Purpose: steady the upper part of a dispensing syringe, which is dropped in from the rear end and changed by hand several times a shift.

The syringe barrel is 25.4 mm across. A nose piece further down carries its weight and clamps it, so this part only keeps it from swaying.

It fixes to the end face of a flat bar, 30 mm wide and 7 mm thick, whose middle lies 21.5 mm below the syringe's axis. The face has two M3 threads, 7 mm each side of centre and 9 mm deep. The plate that carries the bar runs on under this part, 25 mm below the axis.

Expect 10 N sideways from the air hose and the operator's hand, and drips of glue wiped off with alcohol. The part rides on a fast slide. We build 60 stations a year with one each.

A closed ring steadies the barrel on all sides and needs no moving piece. The hole is 25.6 mm, so the barrel has 0.1 mm all round: it drops in by hand and hardly sways. A 0.4 mm lead-in guides it from the rear.

The block is 32 mm wide and 8 thick, and reaches 16 mm above the syringe's axis. That leaves 3.2 mm of wall at the sides and the top, ample for 10 N. Chamfers of 8 mm take off the upper corners, where there is metal to spare, and leave no sharp corner for the hand.

The foot goes down to the plate, 25 mm below the axis, and covers the bar's end face. Two M3 screws pass through it lengthwise into the bar.

I mill it from 6061-T6 and anodise it. It stays light on the slide, and glue wipes off.

The part in build123d (millimetres):

```python
"""Barrel ring."""

from build123d import *

CLEAR = {3: 3.4, 4: 4.5, 5: 5.5, 6: 6.6, 8: 9.0}
LEAD = 0.4  # lead-in of the barrel's hole
PIVOT_N = -54
BLOCK_FACE = 12
GUIDE_H = 10
SLIDE_PLATE = (46, 82, 7)
BACK_T = 7
END_SCREW_X = 7
RING_W, RING_T, RING_TOP, RING_CHAMFER = 32, 8, 16, 8
BARREL_D = 25.4
SLIDE_PLATE_N = PIVOT_N + BLOCK_FACE + GUIDE_H
BACK_N = SLIDE_PLATE_N + SLIDE_PLATE[2]
DOWN = (Align.CENTER, Align.CENTER, Align.MAX)
PX = (1, 0, 0)
PY = (0, 1, 0)
PZ = (0, 0, 1)


def facing(at, way, x=None):
    """A place whose z points along way."""
    return Location(Plane(origin=at, z_dir=way, x_dir=x or (PY if abs(way[0]) > 0.99 else PX if not way[0] else PZ)))


def on(way, *points):
    """Places on a face that looks along way."""
    return Locations(*[facing(p, way) for p in points])


def pair(span, at=0):
    return [at - span / 2, at + span / 2]


def block(x, y, z, mode=Mode.ADD):
    with Locations((sum(x) / 2, sum(y) / 2, sum(z) / 2)):
        Box(abs(x[1] - x[0]), abs(y[1] - y[0]), abs(z[1] - z[0]), mode=mode)


def drill(d, depth, lead=0):
    Cylinder(d / 2, depth, align=DOWN, mode=Mode.SUBTRACT)
    if lead:
        Cone(d / 2, d / 2 + lead, lead, align=DOWN, mode=Mode.SUBTRACT)


with BuildPart() as ring:
    block(pair(RING_W), (0, RING_T), (BACK_N, RING_TOP))
    chamfer(ring.edges().filter_by(Axis.Y).group_by(Axis.Z)[-1], RING_CHAMFER)
    with on(PY, (0, RING_T, 0)):
        drill(BARREL_D + 0.2, RING_T, LEAD)
    with on(PY, *[(x, RING_T, BACK_N + BACK_T / 2) for x in pair(2 * END_SCREW_X)]):
        drill(CLEAR[3], RING_T)

result = ring.part
```
